- Carries a miniature camera between two upright plates in a racing quadcopter's nose and lets the pilot set its angle. One per craft, 6,000 a year.
- Datum: the lens axis, midway through the holder.
- Lens barrel: 9.4 mm across, glued in. Behind it follows a 10.5 mm square mount, from 2.2 mm back.
- The plates' inner faces stand 14.2 mm apart. On each side two M2 screws, 5 mm above and 5 mm below the lens axis, enter 2.5 mm.
- It turns about the lower pair from level to 25° up; the upper pair clamps it. The deck lies 6.7 mm below the lower screws.
- Load: camera and antenna make the moving group 6 g, centred 10 mm from the pivot. A 100 g knock gives 60 N mm. The screws are loosened often.

Screws that are loosened at every change of angle would soon wear a plastic thread, so the holder is aluminium 6061-T6, milled, tapped and anodised.

It is a block 14.2 mm wide, 14.4 mm high and 4.4 mm thick with a 9.5 mm bore, which leaves 0.05 mm all round the barrel for glue. The four corners are lugs, rounded to 2.2 mm about their screws. The lower edge between them stays square, and at 25° it still clears the deck by 3.8 mm. Between the lugs the sides are cut back to 12 mm. Only the lugs bear on the plates, right where the screws clamp.

The threads are 3.1 mm deep for a screw that enters 2.5 mm. Their pilot holes end at 3.75 mm, 0.6 mm short of the lens bore. That is why the screws sit as far as 5 mm from the lens axis. Four shallow grooves cross the top and bottom edges.

The model, in CadQuery:

```python
"""Camera holder."""

import cadquery as cq

M2 = 2.0
M2_PITCH = 0.4
HOLDER_W, HOLDER_H, HOLDER_T, HOLDER_WAIST, HOLDER_PITCH = 14.2, 14.4, 4.4, 12.0, 10.0
HOLDER_THREAD, HOLDER_PILOT = 3.1, 3.75
HOLDER_GROOVE_X, HOLDER_GROOVE_Z, HOLDER_GROOVE_R, LUG_X = 4.0, 7.4, 0.8, 4.4
LENS_SEAT = 9.5


def both_sides(half):
    """Corners of one side, followed by their mirror image about x = 0."""
    return half + [(-x, y) for x, y in half[::-1]]


def holder_face():
    """The holder as seen from the front, without its grooves."""
    w, h, lug = HOLDER_W / 2, HOLDER_H / 2, HOLDER_PITCH / 2 - HOLDER_T / 2
    corners = both_sides([(w, -h), (w, -lug), (HOLDER_WAIST / 2, -lug), (HOLDER_WAIST / 2, lug), (w, lug), (w, h)])
    return cq.Workplane("XZ").polyline(corners).close()


holder = (
    holder_face()
    .extrude(HOLDER_T / 2, both=True)
    .edges("|Y")
    .filter(lambda e: abs(abs(e.Center().x) - HOLDER_WAIST / 2) < 0.01)
    .fillet(1.05)
    .cut(cq.Workplane("XZ").circle(LENS_SEAT / 2).extrude(HOLDER_T, both=True))
    .cut(
        cq.Workplane("XZ")
        .rarray(2 * HOLDER_GROOVE_X, 2 * HOLDER_GROOVE_Z, 2, 2)
        .circle(HOLDER_GROOVE_R)
        .extrude(HOLDER_T, both=True)
    )
)

screws = [(0, -HOLDER_PITCH / 2), (0, HOLDER_PITCH / 2)]
for hand in (1, -1):
    side = cq.Workplane("YZ", origin=(hand * HOLDER_W / 2, 0, 0))
    # the lugs are rounded about their screws
    holder = holder.cut(
        side.rect(2 * HOLDER_T, 2 * HOLDER_H)
        .slot2D(HOLDER_PITCH + HOLDER_T, HOLDER_T, 90)
        .extrude(hand * (LUG_X - HOLDER_W / 2))
    )
    for d, depth in ((M2, HOLDER_THREAD), (M2 - M2_PITCH, HOLDER_PILOT)):
        drill = cq.Workplane("YZ", origin=(hand * HOLDER_W / 2, 0, 0))
        holder = holder.cut(drill.pushPoints(screws).circle(d / 2).extrude(-hand * depth))

result = holder
```
